Two of these close on an object from either side, in a gripper that handles 3.5 kg. Take the main pin's axis as datum, y toward the tip, with the object on the −x side. A link 9.6 mm thick, with a 5.5 mm eye radius, ends at the datum; its 5 mm pin turns in the link and must be fast here. That link approaches from the +x side, between 7° and 55° below the x axis. A second link's fork, 18.4 mm wide inside, holds another 5 mm pin at (−15, 15), on which this part runs in bushes 7 mm outside. A rubber pad, 34 × 18 × 2 mm, is centred at y = 39.5, with its gripping face about 26.4 mm from the datum. It takes up to 65 N. Play in the pivots lets the part lean back by about half a degree under load. 2,000 a year.

Space, not strength, sets this part. At the second pin, 65 N bends it with 65 × 24.5 = 1,590 N mm, which gives about 1.8 MPa. So 6061 bar is enough, milled in two set-ups and anodised black.

It is 18 mm thick, which fills the fork with 0.4 mm of play and backs the pad's full width. A side cutter opens a diagonal slot for the first link, 10 mm wide, leaving two 4 mm cheeks. The slot's wall lies 7 mm from the pin's axis, so the link's eye clears it by 1.5 mm and can swing through its whole range. The main pin is pressed into 4.98 mm holes; the other pivot has a 7 mm bore for bushes.

The gripping face leans in by 0.5° toward the tip. Once the load has taken up the play, the two pads lie parallel. Above the pivots the finger narrows to about 10 mm at the tip, so that it fits behind handles.

CAD program (CadQuery, mm):

```python
"""Finger."""

import math
import cadquery as cq

TIGHT = 0.02
OUTER_PIVOT = (35, 59)
INNER_PIVOT = (20, 74)
FINGER_PIVOT = (INNER_PIVOT[0] - OUTER_PIVOT[0], INNER_PIVOT[1] - OUTER_PIVOT[1])
OUTER_T = 9.6
FINGER_T = 18
FORK_PLAY = 0.4
FINGER_SLOT = 7
FINGER_FACE, FINGER_HEEL, FINGER_TIP = -24.4, 15, 58
TOE_IN = 0.5  # degrees; the pads lie parallel once the grip has taken up the pivots' play
PIVOT_D = 5
PIVOT_BUSH_D = 7


def finger_blank():
    heel = (FINGER_FACE + (FINGER_TIP - FINGER_HEEL) * math.tan(math.radians(TOE_IN)), FINGER_HEEL)
    corners = [((0, -8.5), 5.9), ((8.5, 0), 5.9), ((-8, 18), 12), ((-14, FINGER_TIP), 5), ((FINGER_FACE, FINGER_TIP), 1), (heel, 6)]
    blank = cq.Workplane("XY").polyline([spot for spot, _ in corners]).close().extrude(FINGER_T / 2, both=True)
    for spot, r in corners:
        blank = blank.edges("|Z").edges(cq.selectors.NearestToPointSelector((*spot, 0))).fillet(r)
    return blank


slot = cq.Workplane("XY").box(40, 2 * FINGER_SLOT, OUTER_T + FORK_PLAY).rotate((0, 0, 0), (0, 0, 1), 45)

finger = (
    finger_blank()
    .cut(slot)
    .faces(">Z")
    .workplane(origin=(0, 0, 0))
    .pushPoints([(0, 0)])
    .hole(PIVOT_D - TIGHT)
    .faces(">Z")
    .workplane(origin=(0, 0, 0))
    .pushPoints([FINGER_PIVOT])
    .hole(PIVOT_BUSH_D)
)

result = finger
```
